- Closes the front of a delivery robot's base between the bumper strip (top at z = 48) and the nose cover (foot at z = 85). Datum: floor under the base's middle, y to the rear, mm.
- Shared outline: superellipse, exponent 2.5, half width 187.5 at y = -44, nose at y = -231.5. The rear cover begins at y = -49.5.
- Chassis bosses, tapped M4, tops at z = 48: (±148, -152), (±108, -195), (±50, -213).
- Chassis pegs, 3.6 to 3.9 across, up to z = 54: (±174.3, -64).
- A flat casting wall stands behind the nose, at y = -220.6 at z = 51, leaning back 2°.
- A 14 x 3 sealing strip sticks inside the top edge, from z = 73 up.
- Load: 114 N pushing the nose inward, when the wheels drive it against an obstacle at rated torque.
- Spills and wet mopping; 3,000 a year.

The part is a long, thin band that must not cave in under 114 N. I mould it in ABS, drawn upward, so the wall thins from about 3.5 mm at the foot to 2.4 mm at the top.

A band alone would fold inward, so it stands on a flange 10 mm wide and 3 mm thick. At each boss a 16 mm tab carries two gussets up the wall. Three ribs behind the nose end 0.3 to 1.4 mm short of the casting wall, so a hard push soon bears on metal. Gussets and ribs stop at z = 72.5, just under the sealing strip.

The outer screws are 296 mm apart. If the moulding's length scatters by 0.2%, that is 0.6 mm, or 0.3 mm at each end. Holes of 4.8 mm give an M4 screw 0.4 mm each way. The two ends have no screws; they drop over the pegs.

CAD program (build123d, mm):

```python
"""Skirt. A band on a flange. Each screw's tab has two gussets up the wall, three ribs behind the nose end just short of the casting wall, and the ends sit on pegs."""

import math
from build123d import *

WALL = 3  # moulded covers
SEAL_LAP = 6
SIDE_DRAFT = 1
FRONT_ROWS = ((48, 187.5, -44, -231.5, 2.5), (85, 187, -44, -231, 2.5), (154, 186, -44, -228.5, 2.5), (222, 185, -44, -223.5, 2.5),
              (245, 182, -45, -221.3, 2.56), (265, 172, -49, -219.3, 2.75), (286, 157, -57, -217, 3.08), (310, 143, -70, -214, 3.35),
              (340, 130, -87, -210, 3.45), (420, 113, -118, -200, 3.2), (520, 103, -135, -190, 2.8), (640, 98.5, -140, -183, 2.5),
              (720, 98, -140, -182, 2.5), (1030, 98, -140, -182, 2.5))
SIDE_SEAM = -50  # y of the upright seam in the base's sides
STRIP_TOP = 48
SKIRT_TOP = 79
CAST_WALL = 4
DOME_FRONT = -217.5
SKIRT_TABS = ((148, -152, -33), (108, -195, -59), (50, -213, -82))  # x and y of each screw, and the way out to the wall
SKIRT_SCREWS = [(s * x, y) for x, y, _ in SKIRT_TABS for s in (-1, 1)]
SKIRT_PEGS, SKIRT_FLANGE, SKIRT_RIB, TAB_WIDE = ((-174.3, -64), (174.3, -64)), 10, 1.8, 16
SKIRT_HOLE = 4.8  # ISO 273 coarse: the moulding's length scatters against the chassis'
BASE = (Align.CENTER, Align.CENTER, Align.MIN)
SIDES = (-1, 1)


def tan(degrees):
    return math.tan(math.radians(degrees))


def upward(spots, z):
    return [Pos(x, y, z) for x, y in spots]


def boss(places, d, length, draft=0.0, mode=Mode.ADD):
    """A post along each place's z, d across at the place; it widens by the draft."""
    with Locations(*places):
        if draft:
            Cone(d / 2, d / 2 + length * tan(draft), length, align=BASE, mode=mode)
        else:
            Cylinder(d / 2, length, align=BASE, mode=mode)


def bore(places, d, length, draft=0.0):
    boss(places, d, length, draft, Mode.SUBTRACT)


def block(x0, x1, y0, y1, z0, z1):
    return Solid.make_box(x1 - x0, y1 - y0, z1 - z0, Plane((x0, y0, z0)))


def across(points, half=300):
    """A side outline (y, z), drawn out along x."""
    return Solid.extrude(Face(Wire.make_polygon([(-half, y, z) for y, z in points])), (2 * half, 0, 0))


def frustum(low, high, at=Location()):
    """A drafted pad or pocket between two rounded rectangles (length, width, corner radius, z, shift in y)."""
    wires = []
    for length, width, radius, z, *shift in (low, high):
        face = Face.make_rect(length, width)
        wires.append(Pos(0, sum(shift), z) * (face.fillet_2d(radius, face.vertices()) if radius else face).outer_wire())
    return at * Solid.make_loft(wires, ruled=True)


def blend(rows, z):
    """The row at height z, on curves that pass through the given rows and never overshoot them."""
    rates = [[(v - u) / (b[0] - a[0]) for u, v in zip(a[1:], b[1:])] for a, b in zip(rows, rows[1:])]
    slopes = [rates[0], *([2 * p * q / (p + q) if p * q > 0 else 0 for p, q in zip(a, b)] for a, b in zip(rates, rates[1:])), rates[-1]]
    if not rows[0][0] < z < rows[-1][0]:
        k = 0 if z <= rows[0][0] else -1
        return [v + s * (z - rows[k][0]) for v, s in zip(rows[k][1:], slopes[k])]
    k = max(i for i, row in enumerate(rows) if row[0] < z)
    h = rows[k + 1][0] - rows[k][0]
    t = (z - rows[k][0]) / h
    return [(1 + 2 * t) * (1 - t) ** 2 * a + t * (1 - t) ** 2 * h * p + t * t * (3 - 2 * t) * b + t * t * (t - 1) * h * q
            for a, b, p, q in zip(rows[k][1:], rows[k + 1][1:], slopes[k], slopes[k + 1])]


def spot(shape, turn):
    """A point on half a section. shape: half width, y of the widest line, y of the crown, fullness, draft of the sides."""
    half, middle, crown, n, draft = shape
    c, s = math.cos(turn), abs(math.sin(turn))
    r = (abs(c) ** n + s ** n) ** (-1 / n)
    return Vector((half - tan(draft) * abs(crown - middle) * r * s) * r * c, middle + (crown - middle) * r * s)


def curve(shape_at, z, wall, count=16):
    """Half a section at height z, one wall's thickness under the surface."""
    shape, points, ways = shape_at(z), [], []
    below, above = shape_at(z - 0.2), shape_at(z + 0.2)
    for k in range(count + 1):
        turn = k * math.pi / count
        early, late = max(turn - 1e-4, 0), min(turn + 1e-4, math.pi)
        way = (spot(shape, late) - spot(shape, early)) * (math.pi / count / (late - early))
        out = Vector(way.Y, -way.X).normalized() * math.copysign(1, shape[2] - shape[1]) if 0 < k < count else Vector(math.cos(turn), 0)
        slope = out.dot(spot(above, turn) - spot(below, turn)) / 0.4
        points.append(spot(shape, turn) - out * wall * math.hypot(1, slope) + Vector(0, 0, z))
        ways.append(way * (1 - wall / abs(shape[2] - shape[1])))
    return Edge.make_spline(points, [ways[0], ways[-1]], parameters=list(range(count + 1)), scale=False)


def outline(halves, z, wall=0.0):
    """A closed section of two halves, or of one; a room under a single half runs on past its open side."""
    edges = [curve(shape_at, z, wall) for shape_at in halves]
    if len(edges) == 1:
        a, b, shape = edges[0] @ 0, edges[0] @ 1, halves[0](z)
        past = Vector(0, math.copysign(2 * wall, shape[1] - shape[2]))
        path = [b, b + past, a + past, a] if wall > 0 else [b, a]
        edges += [Edge.make_line(p, q) for p, q in zip(path, path[1:])]
    return Wire(edges)


def slab(halves, z0, z1, inset, top_inset=None, read=None):
    """A straight-sided solid on one section, inset from it."""
    level = z0 if read is None else read
    flat = [lambda z, shape=shape_at(level): shape for shape_at in halves]
    if top_inset is None:
        return Solid.extrude(Face(outline(flat, z0, inset)), (0, 0, z1 - z0))
    return Solid.make_loft([outline(flat, z0, inset), outline(flat, z1, top_inset)], ruled=True)


def front_half(z):
    return (*blend(FRONT_ROWS, z), SIDE_DRAFT)


FRONT = (front_half,)

tabs = [Location((s * x, y), 90 + s * (way - 90)) for x, y, way in SKIRT_TABS for s in SIDES]
floor, top, half = STRIP_TOP + WALL, SKIRT_TOP - SEAL_LAP - 0.5, TAB_WIDE / 2
with BuildPart() as gussets:
    add([frustum((SKIRT_RIB + 0.3, 40, 0, floor - 1), (SKIRT_RIB - 0.3, 40, 0, top), Pos(s * (half - 1.5), 0)) for s in SIDES])
    add(across([(-5, floor - 1), (-4.8, floor + 3), (9, top), (20, top), (20, floor - 1)]), mode=Mode.INTERSECT)
    add(frustum((TAB_WIDE, 26, 1.5, STRIP_TOP - 2, 7), (TAB_WIDE - 0.2, 25.8, 1.4, floor, 7)))
with BuildPart() as room:
    add(slab(FRONT, floor, SKIRT_TOP + 1, WALL + 0.6, WALL - 0.1, STRIP_TOP))
    add(slab(FRONT, STRIP_TOP - 1, floor + 1, SKIRT_FLANGE + 0.1, SKIRT_FLANGE, STRIP_TOP))
    add([at * Rot(0, 0, -90) * gussets.part for at in tabs], mode=Mode.SUBTRACT)
    add([frustum((SKIRT_RIB + 0.3, 20, 0, STRIP_TOP - 2), (SKIRT_RIB - 0.3, 19.5, 0, top), Pos(x, DOME_FRONT - CAST_WALL - 9.5)) for x in (-16, 0, 16)], mode=Mode.SUBTRACT)
with BuildPart() as skirt:
    add(slab(FRONT, STRIP_TOP, SKIRT_TOP, 0, 0.5))
    add(block(-300, 300, SIDE_SEAM, 0, 0, 100), mode=Mode.SUBTRACT)
    add(room.part, mode=Mode.SUBTRACT)
    add([frustum((12, TAB_WIDE, 2, STRIP_TOP), (11.9, TAB_WIDE - 0.1, 1.95, floor), Pos(x + math.copysign(1.7, x), y)) for x, y in SKIRT_PEGS])
    bore(upward([*SKIRT_SCREWS, *SKIRT_PEGS], STRIP_TOP), SKIRT_HOLE, WALL)

result = skirt.part
```
